This arm carries the right front motor of a 5.3 kg quadcopter. Measure from the point midway between the four motors, x forward and y to the right.

The motor's axis is at (132, 162). Its foot takes four M3 screws from below on a 19 mm circle, at any angle. A screw head 5.7 mm across hangs 1.5 mm below the foot, on the axis.

The inner end is clamped between two plates 6 mm apart. M3 screws pass through at (143.3, 32.2), (103, 37), (96.4, 4.6) and (157.3, 9.5). Pins of 3 mm rise 4 mm from the lower plate at (144.1, 23.2) and (101, 28.2). Keep clear of the opposite arm, which starts at y -0.4, of the camera's side plate, which starts at x 163, and of 4.5 mm driver holes at (134.8, 12.8) and (109.3, 12.8).

Full thrust is 32 N upward, with 0.58 N m about the motor's axis. Expect knocks, dust and dry weather. Build 300 a year, as light as the load allows.

Two pairs of screws, 41 mm apart at the plate's edge, suggest a fork. Both struts aim at the motor, so sideways knocks become push and pull along them. The driver holes stay open between the struts.

The arm is milled from 7075 plate, 6 mm thick to fill the gap. The struts are 13 and 10.5 mm wide. Underneath they are pocketed to a 1.5 mm skin and 1.8 mm walls, at full width from 40 mm beyond the plate's edge screws, where bending has dropped. If the thinner strut carried everything, its stress there would be 32 N × 90 mm / 27.4 mm³ = 105 MPa, about a fifth of the yield strength. Where the struts join, the pockets run into each other: the wall between them thins to nothing 26 mm from the motor's axis. The skin and the outer walls carry the load there, at 32 N × 26 mm / 30.7 mm³ = 27 MPa.

The ends stay solid under the screws. An 8 mm hole clears the motor's hanging screw head. Pin holes are 3.1 mm with a small lead-in below, so the arm drops onto its pins. The crotch has a 2.3 mm radius for the cutter and to spread the stress.

The part in FreeCAD (millimetres):

```python
"""Right front arm. Here y runs to the left, so the arm lies at negative y; z = 0 is its underside."""

import math
import FreeCAD as App
import Part
from FreeCAD import Vector

ARM_T = 6
M3_FREE = 3.2
DOWEL_FREE = 3.1
DOWEL_BACK = 9
MOTOR_X, MOTOR_Y = 132, 162
FRONT_MOTOR = (MOTOR_X, MOTOR_Y)
FRONT_THIN = (FRONT_MOTOR, (143.3, 32.2), 10.5)
FRONT_WIDE = (FRONT_MOTOR, (103, 37), 13)
CROTCH_R, ROOT_GAP = 2.3, 0.4
PAD = [(-8, 12.3, 3.5), (0, 8, 5), (9, 12.8, 2.5), (20.3, 2, 2.5)]  # half of the motor pad: along the wide strut, across, radius
PAD_NECK = 15
ARM_SKIN, ARM_WALL, POCKET_FROM_LOBE, POCKET_FROM_MOTOR = 1.5, 1.8, 40, 24  # the struts are hollow underneath where they bend little
MOTOR_PCD, MOTOR_CLEAR = 19, 8  # 3115 motor foot: four M3 on a 19 mm circle
NOSE_X = 161.5
NOSE_HALF = 16.5
FRONT_POST_X = 96.4
POST_SCREW_Y = 4.6
CHEEK_SCREW = (157.3, 9.5)


def polar(r, degrees):
    return r * math.cos(math.radians(degrees)), r * math.sin(math.radians(degrees))


def outline(corners):
    """A flat face through corners (x, y) or (x, y, radius)."""
    points, edges, ends = [Vector(c[0], c[1], 0) for c in corners], [], []
    for k, (p, c) in enumerate(zip(points, corners)):
        a, b = (points[k - 1] - p).normalize(), (points[(k + 1) % len(points)] - p).normalize()
        r, half = c[2] if len(c) > 2 else 0, a.getAngle(b) / 2
        if r:
            tangent = r / math.tan(half)
            ends.append((p + a * tangent, p + (a + b).normalize() * (r * (1 / math.sin(half) - 1)), p + b * tangent))
        else:
            ends.append((p,))
    for last, this in zip(ends[-1:] + ends, ends):
        if (this[0] - last[-1]).Length > 1e-6:
            edges.append(Part.LineSegment(last[-1], this[0]).toShape())
        if len(this) > 1:
            edges.append(Part.Arc(*this).toShape())
    return Part.Face(Part.Wire(edges))


def mirrored(half):
    """The corners of one side, followed by those of the other."""
    return [*half, *((c[0], -c[1], *c[2:]) for c in reversed(half) if c[1])]


def heading(strut):
    return (Vector(*strut[0]) - Vector(*strut[1])).normalize()


def on_strut(strut, along, across):
    """A point from the strut's screw: along it toward the motor, and across it toward the nose."""
    u = heading(strut)
    p = Vector(*strut[1]) + u * along + Vector(u.y, -u.x, 0) * across
    return p.x, p.y


def strut_edge(strut, side, y=None, x=None):
    """Where the strut's forward (1) or rearward (-1) edge reaches y or x."""
    p, u = Vector(*on_strut(strut, 0, side * strut[2] / 2)), heading(strut)
    q = p + u * ((y - p.y) / u.y if x is None else (x - p.x) / u.x)
    return q.x, q.y


def reach(strut):
    return (Vector(*strut[0]) - Vector(*strut[1])).Length


def motor_angle(wide):
    return math.degrees(math.atan2(heading(wide).y, heading(wide).x))


def motor_screws(wide):
    angles = [motor_angle(wide) + 45 + 90 * k for k in range(4)]
    return [(wide[0][0] + x, wide[0][1] + y) for x, y in (polar(MOTOR_PCD / 2, a) for a in angles)]


def hole(point, d):
    return Part.makeCylinder(d / 2, ARM_T, Vector(*point))


def pocket(strut):
    """The round-ended hollow under a strut."""
    r = strut[2] / 2 - ARM_WALL
    start, end = POCKET_FROM_LOBE, reach(strut) - POCKET_FROM_MOTOR
    places = [(start, r), (end, r), (end + r, 0), (end, -r), (start, -r), (start - r, 0)]
    a, b, c, d, e, f = [Vector(*on_strut(strut, along, across)) for along, across in places]
    curves = [Part.LineSegment(a, b), Part.Arc(b, c, d), Part.LineSegment(d, e), Part.Arc(e, f, a)]
    face = Part.Face(Part.Wire([curve.toShape() for curve in curves]))
    return face.extrude(Vector(0, 0, ARM_T - ARM_SKIN))


def arm(wide, thin, wide_root, thin_root, root_screws):
    """A forked left arm. Each root's corners run from its strut's forward edge to its rearward edge."""
    slope = lambda s: heading(s).x / heading(s).y
    a, b = strut_edge(wide, 1, 0)[0], strut_edge(thin, -1, 0)[0]
    crotch = strut_edge(wide, 1, (b - a) / (slope(wide) - slope(thin)))
    pad = [(*on_strut(wide, reach(wide) + u, v), r) for u, v, r in mirrored(PAD)]
    necks = [(*on_strut(s, reach(s) - PAD_NECK, side * s[2] / 2), 4) for s, side in ((thin, 1), (wide, -1))]
    dowels = [on_strut(s, -DOWEL_BACK, 0) for s in (wide, thin)]
    face = outline([necks[0], *pad, necks[1], *wide_root[::-1], (*crotch, CROTCH_R), *thin_root[::-1]])
    part = face.extrude(Vector(0, 0, ARM_T))
    holes = [hole(p, M3_FREE) for p in (wide[1], thin[1], *root_screws, *motor_screws(wide))]
    holes.append(hole(wide[0], MOTOR_CLEAR))
    holes += [hole(p, DOWEL_FREE) for p in dowels]
    for tool in holes:
        part = part.cut(tool)
    pockets = pocket(wide).fuse(pocket(thin)).removeSplitter()
    return part.cut(pockets).removeSplitter()


def make_front_arm():
    wide_root = [(*strut_edge(FRONT_WIDE, side, ROOT_GAP), 2) for side in (1, -1)]  # between the plates
    thin_root = [(*strut_edge(FRONT_THIN, 1, NOSE_HALF), 3), (NOSE_X, NOSE_HALF, 2), (NOSE_X, 5, 2), (*strut_edge(FRONT_THIN, -1, 5), 2)]
    return arm(FRONT_WIDE, FRONT_THIN, wide_root, thin_root, [(FRONT_POST_X, POST_SCREW_Y), CHEEK_SCREW])


result = make_front_arm().mirror(Vector(0, 0, 0), Vector(0, 1, 0))
Part.show(result)
```
